In the middle of a robot's load plate, at the bottom of a plastic well, a code-reading camera looks up at racks 75 mm above the well's floor. The mount holds this camera, 46 mm square, 42 deep and 150 g, by four M4 threads on a 36 mm square round its 32 mm lens, with its face level with the well's floor and its body hanging through a 72 mm hole; M4 threads on 80 x 60 mm below the well's floor take mount and well together. The floor measures 170 x 126 mm, the well is 44 mm deep and widens to 204 x 158 mm at its rim, and a technician must be able to lift mount and camera out from above by hand. It is used indoors, and 400 are needed a year.

A flat sheet over the hole does most of the work: the camera hangs below it, and its face meets the sheet's underside, level with the well's floor. The sheet is 3 mm 5052, laser-cut and bent once, which needs no tool of its own. Black powder coating keeps stray light from the lens.

The base is 100 x 88 mm, enough to surround the 80 x 60 pattern. The lens passes a 34 mm hole, 1 mm clear all round. All screw holes are 4.5 mm for M4.

For the hand, a tongue 66 mm wide runs out on one of the base's 88 mm edges and turns up into a tab 24 mm high. The tab's outer face lies 61 mm from the centre; the well's end wall is 85 mm away there, which leaves 24 mm for the fingers. On one of the 100 mm edges the same tab would stand 2 short of the well's long wall at the floor. That is too close for the hand: the wall leans away, but would leave only 11 mm behind the tab's top edge, and a fingertip needs about 15. The tab ends well below the rim. Its upper corners are cut back and rounded for the fingers, and it has a 6 mm hole. On the opposite side the same tongue runs out flat by 12 mm.

CAD program (CadQuery, mm):

```python
"""Camera mount."""

import cadquery as cq

CLEAR = {3: 3.4, 4: 4.5, 5: 5.5, 6: 6.6, 8: 9, 10: 11}  # ISO 273 medium
SHEET_T, SHEET_R = 3, 3  # thickness and inner bend radius
CAMERA_LENS = 32
CAMERA_BOLTS = 36
MOUNT, MOUNT_BOLTS, MOUNT_TAB = (100, 88), (80, 60), (66, 24)

(w, l), (tab_w, tab_h) = MOUNT, MOUNT_TAB
x0, x1 = -w / 2 - 12, w / 2 + 8

sheet = (
    cq.Workplane("XZ")
    .polyline([(x0, 0), (x1 + SHEET_T, 0), (x1 + SHEET_T, tab_h), (x1, tab_h), (x1, SHEET_T), (x0, SHEET_T)])
    .close()
    .extrude(l / 2, both=True)
    .edges(cq.selectors.NearestToPointSelector((x1, 0, SHEET_T)))
    .fillet(SHEET_R)
    .edges(cq.selectors.NearestToPointSelector((x1 + SHEET_T, 0, 0)))
    .fillet(SHEET_R + SHEET_T)
)

# the grip tab, on a narrower tongue; it faces the well's end wall, which leaves room for fingers
tongue = (
    cq.Workplane("YZ", origin=(-w, 0, 0))
    .polyline([(-tab_w / 2, -1), (tab_w / 2, -1), (tab_w / 2, 7), (tab_w / 2 - 14, tab_h), (14 - tab_w / 2, tab_h), (-tab_w / 2, 7)])
    .close()
    .extrude(2 * w)
    .edges("|X and >Z")
    .fillet(8)
)

plate = cq.Workplane("XY").rect(w, l).extrude(SHEET_T).edges("|Z").fillet(6)

result = (
    sheet.intersect(tongue)
    .union(plate)
    .faces("<Z")
    .workplane(origin=(0, 0, 0))
    .hole(CAMERA_LENS + 2)
    .faces("<Z")
    .workplane(origin=(0, 0, 0))
    .rarray(CAMERA_BOLTS, CAMERA_BOLTS, 2, 2)
    .hole(CLEAR[4])
    .faces("<Z")
    .workplane(origin=(0, 0, 0))
    .rarray(*MOUNT_BOLTS, 2, 2)
    .hole(CLEAR[4])
    .faces(">X")
    .workplane(origin=(0, 0, tab_h - 7))
    .hole(6)
)
```
